Behind the propeller of a small aircraft engine, a plate has to carry the rim of the spinner and keep it centred at 7,000 rpm. All sizes start from the front face of the engine's hub, 42 mm across. From it a 9.95 mm pilot stands 40 mm forward, and six M5 bolts lie on a 30 mm circle. The plate is clamped between that face and a wooden propeller 24 mm thick with a 50 mm hub; a 4 mm washer follows, so the pilot leaves up to 12 mm for the plate. The spinner's rim is 100 mm outside and 97.5 mm inside, and its wall narrows forward by 13° a side. A central screw draws the spinner back. Up to 11 N·m passes through the clamped joint. Sixty are needed each year.

At 7,000 rpm an eccentric spinner shakes the nose, so everything that centres it should be cut about one axis. I turn the plate from 6061-T6, with the 10 mm bore, the rim and the seat true to each other, and drill six 5.5 mm holes for the bolts.

It is 5 mm thick, well within the pilot's length, and both faces are flat where hub and propeller clamp it, because the torque passes by friction there.

The rim is 100 mm across and 2 mm thick, flush with the spinner, whose edge rests on it. In front of the rim a cone falls from 97.2 to 95.8 mm over 3 mm. That is the spinner's own 13°, and just under 0.2 mm smaller all round, so the shell slips on easily and cannot sit further off centre than that. Black paint covers the visible part.

The part in OpenSCAD (millimetres):

```openscad
// Spinner backplate.

$fn = 192;

SPINNER_D = 100;
BACKPLATE_T = 5;
PILOT_D = 10;
BOLT_CIRCLE = 30;
PROP_BOLTS = 6;

eps = 0.01;

// Revolved about z from [diameter, z] corners.
module turned(outline) {
    rotate_extrude()
        polygon([for (p = outline) [p[0] / 2, p[1]]]);
}

module bolt_circle() {
    for (k = [0 : PROP_BOLTS - 1])
        rotate([0, 0, 360 * k / PROP_BOLTS])
            translate([BOLT_CIRCLE / 2, 0, 0])
                children();
}

module hub_plate(outline) {
    difference() {
        turned(outline);
        bolt_circle()
            translate([0, 0, -eps])
                cylinder(r = 2.75, h = BACKPLATE_T + 2 * eps);
    }
}

BACKPLATE_SEAT = [97.2, 95.8];  // the cone that centres the spinner

hub_plate([
    [PILOT_D, 0],
    [SPINNER_D, 0],
    [SPINNER_D, 2],
    [BACKPLATE_SEAT[0], 2],
    [BACKPLATE_SEAT[1], BACKPLATE_T],
    [PILOT_D, BACKPLATE_T]
]);
```
